Waste from a bench filter press collects in a cup on the deck and has to leave at the machine's left side, where the user pushes on a hose of 7 mm bore. Design the pipe between them.

Measure from the pipe's upper end, which points straight up into a compression fitting for 8 mm tube. The fitting grips the first 15 mm. The base frame's underside is 37.5 mm below that end and the bench 53.5 mm below. The frame's left face is 86 mm to the left. A clip under the frame, 78.5 mm to the left, holds the pipe with its axis 5 mm below the frame.

The liquid runs by gravity and is mostly water, reagent and 70% ethanol, about 19 ml for each plate. The hose is pushed on and pulled off by hand. Quantity: 40 a year.

The pipe must turn from vertical to horizontal and slip through the 16 mm between frame and bench. I bend it from 8 mm tube in 316 stainless, which withstands water and ethanol and is stiff enough to push a hose onto. The 1 mm wall leaves a 6 mm bore.

There is a single bend of 24 mm radius, three times the tube's diameter. With a drop of 42.5 mm it leaves 18.5 mm straight at the top, so the fitting grips its 15 mm on round, unbent tube.

The lower leg's axis lies 5 mm under the frame. That leaves 1 mm between pipe and frame and 7 mm above the bench. The leg ends 115 mm to the left of the fitting, so 29 mm stands out past the frame for the hose. The 7 mm hose stretches over the plain 8 mm end, so no barb has to be formed.

The model, in build123d:

```python
"""Drain pipe."""

from build123d import *

CUT = Mode.SUBTRACT
DRAIN_D = 8
DRAIN_DROP = 42.5
DRAIN_RUN = 115
DRAIN_R = 24


def corners(points, close=False):
    """A line through points (u, v) or (u, v, radius)."""
    with BuildLine() as line:
        Polyline(*[p[:2] for p in points], close=close)
        for u, v, radius in (p for p in points if len(p) == 3):
            fillet(line.vertices().sort_by_distance((u, v))[0], radius)
    return line.wire()


with BuildPart() as p:
    with BuildSketch():
        Circle(DRAIN_D / 2)
        Circle(DRAIN_D / 2 - 1, mode=CUT)
    sweep(path=Plane.XZ * corners([(0, 0), (0, -DRAIN_DROP, DRAIN_R), (-DRAIN_RUN, -DRAIN_DROP)]))

result = p.part
```
